Two live charging contacts (29 V, 5 A) must be kept off a steel carrier on the front of a wet-floor robot. You're designing the layer between them.

From the middle of the carrier: M4 nuts in the steel at x 0 and ±76, for screws from the front. The contacts are 56 × 33 and centred at x ±34.5. Each has M4 threads in its back at its middle and 16 either side; the outer two hold it to your piece, with screws from behind. The middle one takes a cable lug, which must touch the bare back of the contact. The lug's ring is 8.5 across, and its 4 mm barrel stands 6.5 nearer the carrier's middle. The steel is open behind the contacts, 50 × 22 each.

The dock pushes 20 N on each contact. The carrier's face is 41 high and 190 wide here. Sixty a year.

It has to insulate in the wet and carry the contacts' screws, so it is a flat acetal plate. Acetal takes up little water and is cut from sheet by laser, which suits 60 a year without a tool.

The plate is 190 × 36 × 5 mm. It stands 1.5 mm past the contacts above and below, so the carrier stays 5 mm behind them. The head of the middle screw, which is joined to the carrier, comes within 2.7 mm of each contact; at 29 V I accept that, but it has to be tested wet. An M4 × 10 screw through 5 mm leaves 5 mm of thread in the contact.

Two slots, 15 × 11 mm, let each lug lie directly on its contact, so no plastic is squeezed in the current's path. They are centred at x ±32.5, 2 mm inward of the contacts' middles, because the barrel stands on that side.

Seven 4.5 mm holes take the screws: three into the carrier and two for each contact.

The part in build123d (millimetres):

```python
"""Pad insulator."""

from build123d import *

CLEAR = {3: 3.4, 4: 4.5, 5: 5.5, 6: 6.6, 8: 9}  # ISO 273 clearance holes
PAD_X = 34.5
PAD_SCREW_X = 16
INSULATOR_W, INSULATOR_H, INSULATOR_T, INSULATOR_SCREW_X = 190, 36, 5, 76
Z = Vector(0, 0, 1)
BOTH = (-1, 1)
UNDER = (Align.CENTER, Align.CENTER, Align.MAX)


def seat(point, way=Z, along=None):
    """A place whose z axis points the given way."""
    return Plane(point, x_dir=along, z_dir=way).location


def seats(points, way=Z):
    return [seat(p, way) for p in points]


def drill(d, depth, points, way=Z):
    """Holes into the face that looks the given way."""
    with Locations(*seats(points, way)):
        Cylinder(d / 2, depth, align=UNDER, mode=Mode.SUBTRACT)


with BuildPart() as insulator:
    with BuildSketch():
        RectangleRounded(INSULATOR_W, INSULATOR_H, 2)
        with GridLocations(2 * PAD_X - 4, 0, 2, 1):  # each lug lands on its pad's bare back
            SlotOverall(15, 11, mode=Mode.SUBTRACT)
    extrude(amount=INSULATOR_T)
    pad_screws = [s * PAD_X + k * PAD_SCREW_X for s in BOTH for k in BOTH]
    drill(CLEAR[4], INSULATOR_T, [(x, 0, INSULATOR_T) for x in (-INSULATOR_SCREW_X, 0, INSULATOR_SCREW_X, *pad_screws)])

result = insulator.part
```
